A robot's gripper is worked by a 6 mm push rod, and this piece sits on the rod's inner end, where a spring and a servo's link meet. From the face that the 15 mm spring presses, on the rod's axis: the spring pushes toward the elbow with 60 to 80 N and so pulls the rod; the link, 3 mm thick and 9 wide, pivots 13.5 mm toward the elbow on a shoulder screw with an M3 thread, and pushes back with up to 183 N, aslant to the axis by about 20 degrees in the link's own plane; the rod's guide begins 32 mm toward the jaws. The link lies against a plane 0.4 mm to one side of the axis, level with the servo's arm; steel plates stand 10 mm either side of the axis, the servo's tabs begin 21 mm toward the elbow, and the piece slides 0.8 mm that way and 5.7 toward the jaws. Ten a year.

Everything here is round except the link's seat, so I turn it from 16 mm brass, which cuts cleanly and takes small threads well. The link's slant is what loads the rod: of the 183 N, 63 N push sideways, 46 mm from the rod's guide, and these 2.9 N m bend a 6 mm rod with about 140 MPa. Free-cutting steel yields near 400 MPa, so the rod bears it, and the far thicker brass has less.

The 16 mm face backs the whole spring and leaves 2 mm to each side plate. At 18 mm long, the piece stays 2 mm clear of the servo's tabs at the end of its travel.

The rod enters a socket 6 mm deep. Its floor takes the push when the jaws open. An M3 set screw in the 5 mm wall takes the spring's pull; it holds by its bite alone, so that joint has to be proved.

Beyond 8.5 mm, more than half of the round is milled away, down to the plane of the servo's arm. The link then runs straight, 1.3 mm off the rod's axis, and its rounded end clears the step by 0.5 mm.

CAD program (FreeCAD, mm):

```python
"""Crosshead. On the push rod's end: the spring's seat, and a flat for the servo's link."""

import FreeCAD as App
import Part
from FreeCAD import Vector

SERVO_HORN = 6.6
HORN_T = 3
BONE_X = 10
CROSS_PIN = 143.5
CROSS_FACE = 157
CROSS_D = 16
CROSS_L = 18
CROSS_SOCKET = 6
ROD_D = 6
EASE = 0.3


def turned(outline):
    """A body of revolution about the z axis, from its half outline of (radius, height)."""
    points = [Vector(r, 0, z) for r, z in outline]
    face = Part.Face(Part.makePolygon(points + points[:1]))
    return face.revolve(Vector(0, 0, 0), Vector(0, 0, 1), 360)


def block(x0, x1, y0, y1, z0, z1):
    return Part.makeBox(x1 - x0, y1 - y0, z1 - z0, Vector(x0, y0, z0))


def rod(d, start, along, length):
    return Part.makeCylinder(d / 2, length, Vector(*start), Vector(*along))


# The half outline, with its square outside corners chamfered
CROSS_LINE = [
    (0, CROSS_SOCKET),
    (ROD_D / 2, CROSS_SOCKET),
    (ROD_D / 2, EASE),
    (ROD_D / 2 + EASE, 0),
    (CROSS_D / 2 - EASE, 0),
    (CROSS_D / 2, EASE),
    (CROSS_D / 2, CROSS_L - EASE),
    (CROSS_D / 2 - EASE, CROSS_L),
    (0, CROSS_L),
]
CROSS_FLAT, CROSS_STEP = BONE_X - SERVO_HORN - HORN_T, CROSS_SOCKET + 2.5

result = turned(CROSS_LINE).cut([
    block(-10, CROSS_FLAT, -10, 10, CROSS_STEP, CROSS_L),
    rod(3, (0, 0, CROSS_FACE - CROSS_PIN), (1, 0, 0), CROSS_D),
    rod(3, (0, 0, CROSS_SOCKET / 2), (0, 1, 0), CROSS_D),
])
Part.show(result)
```
